Under each motor of a delivery drone is a pod, open below, with the speed controller inside. We need the part that closes it and carries the controller.

- Datum: rotor axis on the pod's lower face, x pointing outward. The pod's outline is an arc of radius 46 mm, with tangents running in to a half width of 22.5 at x = -58. There the clamp for the arm's tube begins: its keel, 14 mm wide about y = 0, hangs 6 mm below the pod's lower face, and the cover must stay clear of it.
- M3 threads in the pod: (27, ±32) and (-36, ±29).
- The controller covers x = -38 to 24 and y = ±18. It has M3 threads at (-29, 0) and (15, 0), and sheds about 20 W in hover through its flat base.
- The motor above draws its cooling air through the pod. Rain that gets in must drain.
- It comes off for service with a hex key. 480 a year.

About 20 W has to leave through the controller's base, so the cover is its heat sink. That calls for aluminium. I mill it from 6 mm 6061 plate: 2 mm of floor, with eight fins 4 mm high and 2 mm thick underneath. The fins' sides add about 3,400 mm² to a controller footprint of 2,230.

The two middle fins are 8 mm apart inside, which leaves room for the heads of the controller's screws. The outer fins are shorter and stop before the cover's own screws.

Air comes in by six slots round the controller, about 1,500 mm² in all. None lies under it, so its base keeps full contact. They are the lowest openings in the pod, so water runs out by them.

All features are cut from the finned side. The plate's other face stays as supplied and flat for the controller.

CAD program (OpenSCAD, mm):

```openscad
// Mount cover.

$fn = 96;

CLEAR_3 = 3.4;  // clearance hole
SLEEVE_D = 44;
POD_D = 92;
POD_END = -58;
COVER_SCREWS = [[27, 32], [27, -32], [-36, 29], [-36, -29]];
COVER_T = 2;
FIN_H = 4;
FIN_W = 2;
FINS_X = -3.5;
FINS = [[5, 60], [13, 60], [21, 56], [29, 36]];  // y, length
AIR_SLOTS = [  // the motor's air comes in, and rain runs out: x, y, length, width, turn
    [FINS_X, 25, 44, 5, 0],
    [FINS_X, 36, 28, 9, 0],
    [34, 0, 34, 11, 90],
    [-48, 0, 30, 10, 90]
];
ESC_X = -7;
ESC_PITCH = 44;
SIDES = [1, -1];
ARC_STEPS = 180;
eps = 0.01;

function polar(r, degrees) = r * [cos(degrees), sin(degrees)];

module holes(points, d) {
    for (p = points) translate(p) circle(d = d);
}

module slot(length, width) {
    hull()
        for (s = SIDES)
            translate([s * (length - width) / 2, 0]) circle(d = width);
}

// The pod in plan: round under the motor, drawn in toward the tube.
module pod_outline(end = POD_END) {
    r = POD_D / 2;
    corner = [POD_END, SLEEVE_D / 2 + 0.5];
    turn = atan2(corner.y, corner.x) - acos(r / norm(corner));
    p = polar(r, turn);
    half = p.y + (p.x - end) / tan(turn);
    polygon(concat(
        [for (i = [0:ARC_STEPS]) polar(r, turn * (2 * i / ARC_STEPS - 1))],
        [[end, half], [end, -half]]
    ));
}

module cover() {
    difference() {
        translate([0, 0, -COVER_T])
            linear_extrude(COVER_T)
                pod_outline(POD_END + 0.5);
        translate([0, 0, -COVER_T - eps])
            linear_extrude(COVER_T + 2 * eps) {
                holes(concat(COVER_SCREWS, [for (s = SIDES) [ESC_X + s * ESC_PITCH / 2, 0]]), CLEAR_3);
                for (a = AIR_SLOTS, y = a[1] == 0 ? [0] : [a[1], -a[1]])
                    translate([a[0], y]) rotate(a[4]) slot(a[2], a[3]);
            }
    }
    // the controller's heat leaves by these fins
    translate([0, 0, -COVER_T - FIN_H])
        linear_extrude(FIN_H + eps)
            for (fin = FINS, s = SIDES)
                translate([FINS_X, s * fin[0]]) slot(fin[1], FIN_W);
}

cover();
```
